- Vessel of a hand-shaken separatory funnel. It holds 500 mL with at least 150 mL free, and narrows to the outlet so that the boundary between two liquids can be followed by eye.
- Datum: its lower end, on the vertical axis.
- At 0: joins the tap's inlet, 18.0 mm outside and 12.6 mm bore. Another 1.6 mL stands below this, down to the shut tap.
- At 208 mm: joins the mouth piece, 26.8 mm outside and 22.0 mm bore.
- Both neighbours are borosilicate glass 3.3; the joints must stand whatever the glass stands.
- Rests in support rings of 70 to 90 mm inside diameter.
- Volume marks every 50 mL up to 500, within 5%.
- At most 115 mm wide and 225 g.
- Vapour at 0.2 bar; solvents and acids; 121 °C when sterilised.
- 5,000 a year.

The neighbours' glass settles the material: the same borosilicate fuses to both. Equal gobs blown in a turned mould hold nearly the same, so one printed scale can serve every bulb.

A cone of about 35° included angle leads down to the outlet. It keeps the boundary narrow near the end. The flank seats in every ring asked for, swells to 101.9 mm and closes in a rounded shoulder. Room to the neck is about 725 mL, so 225 mL stays free.

The wall is about 1.8 mm, thicker toward both ends; at the seams it matches its neighbours, 2.7 mm below and 2.4 mm above. That makes about 187 g; 3 mm all over would be about 300 g. At 0.2 bar the hoop stress is 0.02 × 51 / 1.78 = 0.6 MPa.

Ten enamel ticks are placed by volume, counting the 1.6 mL below: 15 mm long at the hundreds, 8 mm between.

CAD program (FreeCAD, mm):

```python
"""Bulb."""

import math
import FreeCAD as App
import Part
from FreeCAD import Vector

KEY_Z = 78
CONE_SEAM = 110
NECK_SEAM = 318
NECK_R = 13.4
NECK_BORE_R = 11
BULB_LENGTH, CONE_R, CONE_BORE_R = NECK_SEAM - CONE_SEAM, 9, 6.3
BULB_OUTER = [(CONE_R, 0), (42.3, 105, 250), (55.8, 160, 45), (25.5, 189.5, 8), (18, 192.5, 4),
              (16.5, 205.5, 4), (NECK_R, BULB_LENGTH - 0.8, 1), (NECK_R, BULB_LENGTH)]
BULB_INNER = [(CONE_BORE_R, 0), (6.6, 4, 6), (10, 10, 20), (40.5, 105.3, 250), (53.8, 159.5, 43), (24.5, 188, 6),
              (16.2, 191, 6), (14.7, 204, 2.5), (NECK_BORE_R, BULB_LENGTH - 2.4, 2), (NECK_BORE_R, BULB_LENGTH)]
MARKS_ML = range(50, 501, 50)
TICK_LONG, TICK_SHORT, TICK_START = 15, 8, -87  # they start at this angle from +x
TICK_DEPTH, TICK_R = 0.05, 1.6  # enamel lines 0.8 wide, fired onto the uncut wall; drawn as a faint round engraving
BORE_D = 4
ARM_UP = CONE_SEAM - KEY_Z
UPPER_INNER = [(BORE_D / 2, 0), (BORE_D / 2, 9, 5), (CONE_BORE_R, ARM_UP - 2, 5), (CONE_BORE_R, ARM_UP)]

ORIGIN, AXIS = Vector(0, 0, 0), Vector(0, 0, 1)


def section(profile):
    """The face between a profile and the Z axis; a third number in a row rounds that corner."""
    points = [Vector(row[0], 0, row[1]) for row in profile]
    edges, last = [], points[0]
    for i, row in enumerate(profile[1:], 1):
        corner = points[i]
        if len(row) == 3:
            radius = row[2]
            back = (last - corner).normalize()
            ahead = (points[i + 1] - corner).normalize()
            half = back.getAngle(ahead) / 2
            reach = radius / math.tan(half)
            start, end = corner + back * reach, corner + ahead * reach
            middle = corner + (back + ahead).normalize() * (radius / math.sin(half) - radius)
            edges += [Part.makeLine(last, start), Part.Arc(start, middle, end).toShape()]
            last = end
        else:
            edges.append(Part.makeLine(last, corner))
            last = corner
    ends = [Vector(0, 0, points[-1].z), Vector(0, 0, points[0].z)]
    edges += Part.makePolygon([last] + ends + [points[0]]).Edges
    return Part.Face(Part.Wire(edges))


def turned(profile):
    """The solid between a profile and the Z axis."""
    return section(profile).revolve(ORIGIN, AXIS, 360)


def radius_at(face, z):
    return Part.makeLine(Vector(-1, 0, z), Vector(100, 0, z)).common(face).Length


def ticks():
    """Radius, height and length of each tick: the level of its volume above the shut key."""
    room, glass = section(BULB_INNER), section(BULB_OUTER)
    held, z, marks = turned(UPPER_INNER).Volume, 0, []
    for ml in MARKS_ML:
        while held < ml * 1000:
            area = math.pi * radius_at(room, z + 0.5) ** 2
            held, z = held + area, z + 1
        level = round(z - (held - ml * 1000) / area, 1)
        marks.append((radius_at(glass, level), level, TICK_SHORT if ml % 100 else TICK_LONG))
    return marks


glass = section(BULB_OUTER)
bulb = turned(BULB_OUTER).cut(turned(BULB_INNER))
for r, z, length in ticks():
    lean = math.atan(radius_at(glass, z + 0.5) - radius_at(glass, z - 0.5))
    out = TICK_R - TICK_DEPTH
    center = Vector(r + out * math.cos(lean), 0, z - out * math.sin(lean))
    circle = Part.Face(Part.Wire([Part.makeCircle(TICK_R, center, Vector(0, 1, 0))]))
    circle.rotate(ORIGIN, AXIS, TICK_START)
    bulb = bulb.cut(circle.revolve(ORIGIN, AXIS, math.degrees(length / r)))

result = bulb
Part.show(result)
```
